Lower body of a 4.1 kg home robot; it carries every unit. Datum: floor under the axle's middle, x along the axle, y rearward, z up (mm).

- Upper body: meets it at z 44, over x ±182, y −85 to 131. Screws rise at (±122, −64), (±165, 70), (±47, 113), into its bosses at z 68, 44 and 97.
- Drive bracket: feet at z 21, with 7.1 mm standoffs at x ±130, y −26 and −2.
- Bearing noses: 22 mm across, at z 65.6 in both sides.
- Battery: 134 × 67 mm, 1.35 kg, centred at y 60.5. Its strap is screwed down at x ±80, z 27.
- Bumper: screws at x ±104 and ±152, y −92. Crash: 570 N on the front wall, x ±70 and ±122.
- Board: 120 × 80 mm at (0, −28, 24).
- Radio: screwed down at (110, 62) and (150, 62), z 24.
- Skid: screwed under (0, 102).
- Charge contacts: x ±80, through the front wall at z 28.
- Rear: switch, D-sub, fuse holder; 6 mm hitch pin.
- Must clear a 12.7 mm sill.
- 2,000 a year.

Nearly everything in the robot bolts to this piece, so I mould it in ABS as one tub with 3 mm walls. Bosses, ribs and battery pocket then come with the shot.

The belly sits at z 14, which clears the sill by 1.3 mm. From y −74 the nose rises at 26°, so it rides up an edge instead of butting against it.

Screws from below pass through hollow towers, which avoids thick lumps of plastic. The drive's holes are 7.3 mm for 7.1 mm standoffs. On one side they are slots 1 mm longer, because the mould's shrinkage over 260 mm can't be held to 0.2 mm.

Gussets stand behind the front wall at x ±70 and ±122, where the bumper strikes. A 2 mm tongue round the rim locates the upper body. Side slides in the mould form the windows for the contacts and the rear fittings. At the back, a ledge on two ribs shields the switch and holds the hitch pin in a 6.2 mm eye.

The part in build123d (millimetres):

```python
"""Chassis."""

from functools import cache
from math import cos, radians, tan
from build123d import *

WALL = 3
DRAFT = 1.5
LEAN = tan(radians(DRAFT))
GAP = 0.3
BOSS_D, PILOT_D, PILOT_DEPTH, CLEAR_D = 7, 2.3, 9.5, 3.3  # for 2.9 mm thread-forming screws
LEAD_IN = 0.4
TEETH = 27
WHEEL_R = 66
TOOTH_T = 3.6
AXLE_Z = (WHEEL_R - TOOTH_T / 2) * cos(radians(180 / TEETH)) + TOOTH_T / 2  # it stands on two teeth
OVER_CAPS = 406
PARTING, FLOOR, BELLY_R = 44, 14, 2  # the belly clears a door sill of 12.7 mm
HEEL_Y, HEEL_R, RAMP = -74, 12, 26  # the nose is a skid: it lands on its heel and rides up its ramp
HALF_WIDTH = 182
NOSE_Y = -85
NOSE_R = 24
TAIL_Y = 131
TAIL = [(114, 20, 0), (110, 68, 60), (75, TAIL_Y, 38)]
LEDGE_Y = 88
LEDGE_R = 10
TUB = [(HALF_WIDTH, NOSE_Y, NOSE_R), (HALF_WIDTH, LEDGE_Y, LEDGE_R), (TAIL[1][0] + (TAIL[2][0] - TAIL[1][0]) * (LEDGE_Y - TAIL[1][1]) / (TAIL_Y - TAIL[1][1]), LEDGE_Y, 0), TAIL[2]]
TONGUE_H, TONGUE_IN = 2, 1.6
NOSE_PLAY = 1.5
BLOCK_NOSE_R = 11
BRACKET_Z = 21
FOOT_X = 130
FOOT_HOLES_Y = (-26, -2)
STANDOFF_D, STANDOFF_PLAY, STANDOFF_SLOT = 7.1, 0.2, 1  # clinched into the feet: dowels in the chassis, and the seats of the screws' washers
CABLE_X = 96
INSIDE_Z = FLOOR + WALL
SHELL_SCREWS = [(side * x, y, z) for x, y, z in ((122, -64, 68), (165, 70, PARTING), (47, 113, 97)) for side in (1, -1)]
BUMPER_SCREWS = [(side * x, -92) for x in (104, 152) for side in (1, -1)]
BRACKET_SCREWS = [(side * FOOT_X, y) for y in FOOT_HOLES_Y for side in (1, -1)]
SADDLE_HALF = 16
CRASH_RIBS = [side * x for x in (70, 122) for side in (1, -1)]  # where the bumper bears on the chassis
BATTERY = (134, 67, 61)
BATTERY_Y = 60.5
BATTERY_Z = INSIDE_Z - 0.6
STRAP_Y = BATTERY_Y
STRAP_Z = 27
STRAP_HOLE_X = 80
SKID_Y = 102
CONTACT_X = 80
CONTACT_Y = -52
CONTACT_Z = 42
CONTACT_W = 8
CONTACT_WINDOW = (22, 35.5)  # heights in the front wall
PANEL_Z, SWITCH_X, PORT_X, FUSE_X = 30.5, -29, 1, 30
GUARD_HALF, GUARD_Y, HITCH_Y, HITCH_D = 48, 142, 135.5, 6.2  # guard over switch, port and fuse, with an eye for the wagon's 6 mm pin
SWITCH_HOLE, PORT_HOLE, PORT_PITCH, FUSE_HOLE = (19.2, 12.9), (19.6, 11.4), 25, 12.3  # rocker cut-out; D-sub 9; 5 x 20 fuse holder
BOARD_AT = (0, -28, 24)
BOARD_HOLES = [(side * x, y) for x, y in ((55, -35), (33, 35)) for side in (1, -1)]  # the rear pair stands closer in, between the encoders on the ends of the drive's motors
BOARD_RESTS = [(0, -24), (52, 2), (-52, 2)]
RADIO_AT, RADIO_HOLE_X = (130, 62, 24), 20


def mirrored(half):
    """A whole outline from its +x half."""
    return half + [(-x, *rest) for x, *rest in reversed(half)]


def outline(corners, inset=0.0, plane=Plane.XY):
    """A counter-clockwise polygon of (u, v, corner radius), drawn smaller by inset."""
    moved = []
    for before, here, after in zip(corners[-1:] + corners[:-1], corners, corners[1:] + corners[:1]):
        a, b = (Vector(*here[:2]) - Vector(*before[:2])).normalized(), (Vector(*after[:2]) - Vector(*here[:2])).normalized()
        inward = Vector(-a.Y - b.Y, a.X + b.X) / (1 + a.dot(b))
        convex = 1 if a.cross(b).Z > 0 else -1
        moved.append((Vector(*here[:2]) + inward * inset, max(here[2] - convex * inset, 0.3) if here[2] else 0))
    with BuildSketch(plane) as sketch:
        Polygon(*[at for at, _ in moved], align=None)
        for at, radius in moved:
            if radius:
                fillet(sketch.vertices().sort_by_distance(at)[0], radius)
    return sketch.sketch


def drafted(corners, z0, z1, inset=0.0, widest=None, lean=LEAN):
    """The outline as a prism that narrows away from the height at which it is widest."""
    widest = z0 if widest is None else widest
    with BuildPart() as prism:
        loft([outline(corners, inset + lean * abs(z - widest), Plane.XY.offset(z)) for z in (z0, z1)], ruled=True)
    return prism.part


def rectangle(x0, x1, y0, y1, r=0):
    return [(x0, y0, r), (x1, y0, r), (x1, y1, r), (x0, y1, r)]


def turned(profile):
    """A solid of revolution about Z from (r, z) or (r, z, corner radius)."""
    with BuildPart() as solid:
        revolve(outline([(*p, 0)[:3] for p in profile], plane=Plane.XZ), Axis.Z)
    return solid.part


def post(x, y, z0, z1, d, lean=LEAN / 2):
    """A drafted round post, d across at its free end z1."""
    root = d / 2 + lean * abs(z1 - z0)
    return turned([(0, z0), (root, z0), (d / 2, z1), (0, z1)]).moved(Pos(x, y))


UP = (Align.CENTER, Align.CENTER, Align.MIN)
DOWN = (Align.CENTER, Align.CENTER, Align.MAX)


def belly(inset):
    """All that lies above the underside and the nose's ramp."""
    front, back = NOSE_Y - 10, TAIL_Y + 10
    side = [(front, FLOOR + (HEEL_Y - front) * tan(radians(RAMP)), 0), (HEEL_Y, FLOOR, HEEL_R), (back, FLOOR, 0), (back, 2 * PARTING, 0), (front, 2 * PARTING, 0)]
    with BuildPart() as solid:
        extrude(outline(side, inset, Plane.YZ), OVER_CAPS / 2, both=True)
    return solid.part


@cache
def tub_form(inset=0.0):
    with BuildPart() as solid:
        add(drafted(mirrored(TUB), FLOOR - 1, PARTING, inset, widest=PARTING))
        add(belly(inset), mode=Mode.INTERSECT)
        under = [e for f in solid.faces() if f.normal_at().Z < -0.5 for e in f.edges()]
        fillet([e for e in under if sum(e.is_same(other) for other in under) == 1], max(BELLY_R - inset, 1))
    return solid.part


def axle_opening(grow):
    """Where the chassis' saddle rises into the shell's side."""
    half = SADDLE_HALF + grow
    return outline([(-half - 2, PARTING, 0), (half + 2, PARTING, 0), (half, AXLE_Z + grow, 0), (-half, AXLE_Z + grow, 0)], plane=Plane.YZ.offset(HALF_WIDTH - 6))


TOWERS = [(x, y, z, 7, CLEAR_D) for x, y, z in SHELL_SCREWS] + [(x, y, BRACKET_Z, 13.5, STANDOFF_D + STANDOFF_PLAY) for x, y in BRACKET_SCREWS]
TOWER_WALL = 2.4


def towers(inset):
    return [post(x, y, FLOOR + 1 - inset / 2, top - inset * WALL / TOWER_WALL, recess + 2 * (TOWER_WALL - inset), lean=0.016) for x, y, top, recess, _ in TOWERS]


def rear_wall():
    """The outside of the tail's end wall, where switch, port and fuse sit."""
    return Plane((0, TAIL_Y - LEAN * (PARTING - PANEL_Z), PANEL_Z), x_dir=(1, 0, 0), z_dir=(0, 1, -LEAN))


def rear_windows():
    with BuildPart() as windows:
        with BuildSketch(rear_wall()):
            with Locations((SWITCH_X, 0)):
                Rectangle(*SWITCH_HOLE)
            with Locations((FUSE_X, 0)):
                Circle(FUSE_HOLE / 2)
            with Locations((PORT_X, 0)):
                RectangleRounded(*PORT_HOLE, 2)
                with GridLocations(PORT_PITCH, 0, 2, 1):
                    Circle(1.6)
        extrude(amount=-WALL)
    return windows.part


def contact_windows():
    low, high = CONTACT_WINDOW
    with BuildPart() as windows:
        with BuildSketch(Plane.XZ.offset(-NOSE_Y + 1)):
            with Locations((CONTACT_X, (low + high) / 2), (-CONTACT_X, (low + high) / 2)):
                Rectangle(CONTACT_W + 2 * GAP, high - low)
        extrude(amount=-WALL - 2)
    return windows.part


def contact_cores(grow=0.0):
    """The contacts' tall bosses are hollow from below."""
    return [post(side * CONTACT_X, CONTACT_Y, FLOOR - 1, CONTACT_Z - PILOT_DEPTH - 2 + grow, BOSS_D / 2 + 2 * grow) for side in (1, -1)]


def rear_guard():
    """A ledge on two ribs that takes knocks in reverse."""
    root = TAIL_Y - 2
    side = [(root, FLOOR + BELLY_R, 0), (GUARD_Y - 2, FLOOR + BELLY_R + 6, 4), (GUARD_Y - 1, PARTING - 1, 0), (root, PARTING - 1, 0)]
    with BuildPart() as guard:
        extrude(outline(side, plane=Plane.YZ), GUARD_HALF, dir=(1, 0, 0))
        add(drafted(rectangle(GUARD_HALF - 3.4, GUARD_HALF - 0.6, root - 1, GUARD_Y), FLOOR, PARTING, widest=PARTING, lean=0.012), mode=Mode.INTERSECT)
        mirror(about=Plane.YZ)
        add(drafted(mirrored([(GUARD_HALF, root, 0), (GUARD_HALF, GUARD_Y, 1.5)]), PARTING - WALL, PARTING, widest=PARTING))
        with Locations((0, HITCH_Y, PARTING)):
            Cylinder(HITCH_D / 2, WALL, align=DOWN, mode=Mode.SUBTRACT)
    return guard.part


def rib(x0, x1, y0, y1, top):
    return drafted(rectangle(x0, x1, y0, y1), INSIDE_Z - 1, top, lean=0.012)


def floor_bosses():
    """x, y and top of the bosses on the chassis' floor."""
    board = [(BOARD_AT[0] + x, BOARD_AT[1] + y, BOARD_AT[2]) for x, y in BOARD_HOLES]
    radio = [(RADIO_AT[0] + side * RADIO_HOLE_X, *RADIO_AT[1:]) for side in (1, -1)]
    return board, radio, [(side * STRAP_HOLE_X, STRAP_Y, STRAP_Z) for side in (1, -1)]


@cache
def make_chassis():
    pocket_x, pocket_y = BATTERY[0] / 2 + 1, BATTERY[1] / 2 + 1
    with BuildPart() as tongue:
        add(drafted(mirrored(TUB), PARTING, PARTING + TONGUE_H, TONGUE_IN))
        add(drafted(mirrored(TUB), PARTING, PARTING + TONGUE_H, WALL, lean=-LEAN), mode=Mode.SUBTRACT)
    with BuildPart() as saddles:
        extrude(axle_opening(0), 10, dir=(1, 0, 0))
        add(drafted(rectangle(HALF_WIDTH - WALL, HALF_WIDTH, -30, 30), PARTING, AXLE_Z + 1, lean=0.016), mode=Mode.INTERSECT)
        with Locations((HALF_WIDTH, 0, AXLE_Z)):
            Cylinder(BLOCK_NOSE_R + NOSE_PLAY, 20, rotation=(0, 90, 0), mode=Mode.SUBTRACT)
        mirror(about=Plane.YZ)
    with BuildPart() as chassis:
        add(tub_form())
        for x, y in BUMPER_SCREWS:  # lugs for the bumper
            add(drafted([(x - 6, y - 6, 5), (x + 6, y - 6, 5), (x + 9, NOSE_Y + 2, 0), (x - 9, NOSE_Y + 2, 0)], PARTING - WALL, PARTING, widest=PARTING))
            add(turned([(BOSS_D / 2 + 0.2, PARTING), (5.2, PARTING), (5.1, PARTING + 1.5), (BOSS_D / 2 + 0.5, PARTING + 1.5)]).moved(Pos(x, y)))
        add(rear_guard())
        add(tub_form(WALL), mode=Mode.SUBTRACT)
        with Locations((0, BATTERY_Y, BATTERY_Z)):
            Box(2 * pocket_x - 0.6, 2 * pocket_y - 0.6, 1, align=UP, mode=Mode.SUBTRACT)
        add([tongue.part, saddles.part, *towers(0)])
        # battery pocket, floor ribs and cable guides
        ribs = [rib(-pocket_x + 8, pocket_x - 8, y - 1, y + 1, INSIDE_Z + 10) for y in (BATTERY_Y - pocket_y - 1, BATTERY_Y + pocket_y + 1)]
        for side in (1, -1):
            span = lambda a, b: sorted((side * a, side * b))
            ribs += [rib(*span(pocket_x, pocket_x + 2), BATTERY_Y - 26, BATTERY_Y + 26, INSIDE_Z + 8)]
            ribs += [rib(*span(x, x + 2), NOSE_Y + 2.5, LEDGE_Y - 2.5, INSIDE_Z + 6) & belly(1) for x in (154,)]
            ribs += [rib(*span(FOOT_X + 7.5, HALF_WIDTH - 2.5), y - 1, y + 1, BRACKET_Z - 0.5) for y in FOOT_HOLES_Y]
            ribs += [rib(*span(CABLE_X + dx - 1, CABLE_X + dx + 1), y - 5, y + 5, INSIDE_Z + 9) for dx in (-9, 9) for y in (4, 36)]
        add(ribs)
        for x in CRASH_RIBS:  # gussets behind the front wall
            side = [(NOSE_Y + 2.5, INSIDE_Z - 1, 0), (NOSE_Y + 17, INSIDE_Z - 1, 0), (NOSE_Y + 5, PARTING - 2, 0), (NOSE_Y + 2.5, PARTING - 2, 0)]
            with BuildPart(mode=Mode.PRIVATE) as gusset:
                add(rib(x - 1.1, x + 1.1, NOSE_Y, NOSE_Y + 20, PARTING))
                extrude(outline(side, plane=Plane.YZ.offset(x)), 5, both=True, mode=Mode.INTERSECT)
                add(belly(1), mode=Mode.INTERSECT)
            add(gusset.part)
        add([post(BOARD_AT[0] + x, BOARD_AT[1] + y, INSIDE_Z - 1, BOARD_AT[2], 3.5) for x, y in BOARD_RESTS])
        bosses = sum(floor_bosses(), [(side * CONTACT_X, CONTACT_Y, CONTACT_Z) for side in (1, -1)])
        add([post(x, y, INSIDE_Z - 1, top, BOSS_D) for x, y, top in bosses])
        add([*towers(TOWER_WALL), *contact_cores()], mode=Mode.SUBTRACT)
        for x, y, top in bosses:
            with Locations((x, y, top)):
                Cylinder(PILOT_D / 2, min(top - FLOOR - 1.4, PILOT_DEPTH), align=DOWN, mode=Mode.SUBTRACT)
                Cone(PILOT_D / 2, PILOT_D / 2 + LEAD_IN, LEAD_IN, align=DOWN, mode=Mode.SUBTRACT)
        for x, y, top, _, hole in TOWERS + [(x, y, PARTING, 0, CLEAR_D) for x, y in BUMPER_SCREWS] + [(0, SKID_Y, INSIDE_Z, 0, CLEAR_D)]:
            with Locations((x, y, top)):
                Cylinder(hole / 2, WALL + 0.5, align=DOWN, mode=Mode.SUBTRACT)
        with BuildSketch(Plane.XY.offset(BRACKET_Z)):  # slots for the far foot take up shrinkage
            with Locations(*[(-FOOT_X, y) for y in FOOT_HOLES_Y]):
                SlotCenterToCenter(STANDOFF_SLOT, STANDOFF_D + STANDOFF_PLAY + 0.02)
        extrude(amount=-WALL - 0.5, mode=Mode.SUBTRACT)
        with Locations((0, SKID_Y, FLOOR)):
            Cone(BOSS_D / 2 + 0.3, BOSS_D / 2 + 0.1, 1, align=UP, mode=Mode.SUBTRACT)
        add([rear_windows(), contact_windows()], mode=Mode.SUBTRACT)
    return chassis.part


result = make_chassis()
```
